- Drives the first gear stage of a linear actuator that steers a rocket engine.
- Datum: the motor's mounting face, measured along its shaft.
- Motor shaft: 6 mm, 25 mm long, with a flat 2.5 mm from its centre that begins at 17.5 mm.
- Mating wheel: 60 teeth, module 1, 20°, teeth from 11 to 19 mm; centres 40 mm apart. It turns a ball screw of 4 mm lead.
- Housing: floor up to 8 mm, lid at 26 mm, 19 mm of room round the shaft, and a hole in the side at 22.5 mm for a hexagon key.
- Torque 0.177 N m steady and 0.45 N m peak, reversing constantly; up to 6,940 rpm.
- Two a year.

Centres of 40 mm with a 60-tooth wheel leave 20 teeth, enough to avoid undercutting. The peak tooth force is 0.45 / 0.010 = 45 N, or about 18 MPa at the tooth's root. Wear from constant reversing matters more, so it is hobbed from 42CrMo4 and blackened.

The teeth are 9.5 mm wide and run from 10 to 19.5 mm, so they cover the wheel's 8 mm even if it sits slightly off. A 6 mm hub above them takes an M3 set screw, which meets the shaft's flat in line with the key hole. At 15 mm the hub is smaller than the 17.5 mm root circle, so the hob can run out over it. The top ends 0.5 mm under the lid.

The teeth are 0.06 mm thin. If the wheel's are too, the 0.12 mm of play moves the screw's nut by under 0.003 mm.

The model, in CadQuery:

```python
"""Pinion. Its origin is the lower end of the teeth, 10 mm above the motor's mounting face."""

import math
import cadquery as cq


def sin(angle):
    return math.sin(math.radians(angle))


def cos(angle):
    return math.cos(math.radians(angle))


def tan(angle):
    return math.tan(math.radians(angle))


def polar(r, angle):
    return r * cos(angle), r * sin(angle)


MODULE = 1
PINION_TEETH = 20
BACKLASH = 0.06
MOTOR_SHAFT = 6
PINION_Z, PINION_W, PINION_HUB, PINION_HUB_D, PINION_TURN = 10, 9.5, 6, 15, 180 / PINION_TEETH
SET_SCREW_Z = PINION_Z + PINION_W + PINION_HUB / 2


def gear_outline(teeth):
    """Involute teeth of 20 degrees, the first on +x."""
    pitch_r = MODULE * teeth / 2
    base, root, tip = pitch_r * cos(20), pitch_r - 1.25 * MODULE, pitch_r + MODULE

    def half_angle(r):
        roll = math.acos(min(base / r, 1))
        return math.degrees((math.pi * MODULE / 2 - BACKLASH) / (2 * pitch_r) + tan(20) - math.radians(20) - math.tan(roll) + roll)

    start = root + 0.3 * MODULE
    flank = [(r, half_angle(r)) for r in (start + (tip - start) * k / 4 for k in range(5))]
    toe = flank[0][1] + math.degrees(0.25 * MODULE / root)
    outline = cq.Workplane("XY").moveTo(*polar(root, -toe))
    for k in range(teeth):
        a = k * 360 / teeth
        if k > 0:
            outline = outline.lineTo(*polar(root, a - toe))
        outline = (
            outline.lineTo(*polar(start, a - flank[0][1]))
            .spline([polar(r, a - h) for r, h in flank[1:]], includeCurrent=True)
            .lineTo(*polar(tip, a + flank[-1][1]))
            .spline([polar(r, a + h) for r, h in flank[-2::-1]], includeCurrent=True)
            .lineTo(*polar(root, a + toe))
        )
    return outline.close()


pinion = (
    gear_outline(PINION_TEETH)
    .extrude(PINION_W)
    .faces(">Z")
    .workplane()
    .circle(PINION_HUB_D / 2)
    .extrude(PINION_HUB)
    .faces(">Z")
    .workplane()
    .hole(MOTOR_SHAFT)
)

# M3, onto the flat of the motor's shaft
set_screw = (
    cq.Workplane(
        cq.Plane(
            origin=(0, 0, SET_SCREW_Z - PINION_Z),
            xDir=(0, 0, 1),
            normal=(*polar(1, -PINION_TURN), 0),
        )
    )
    .circle(3 / 2)
    .extrude(PINION_HUB_D / 2)
)

result = pinion.cut(set_screw)
```
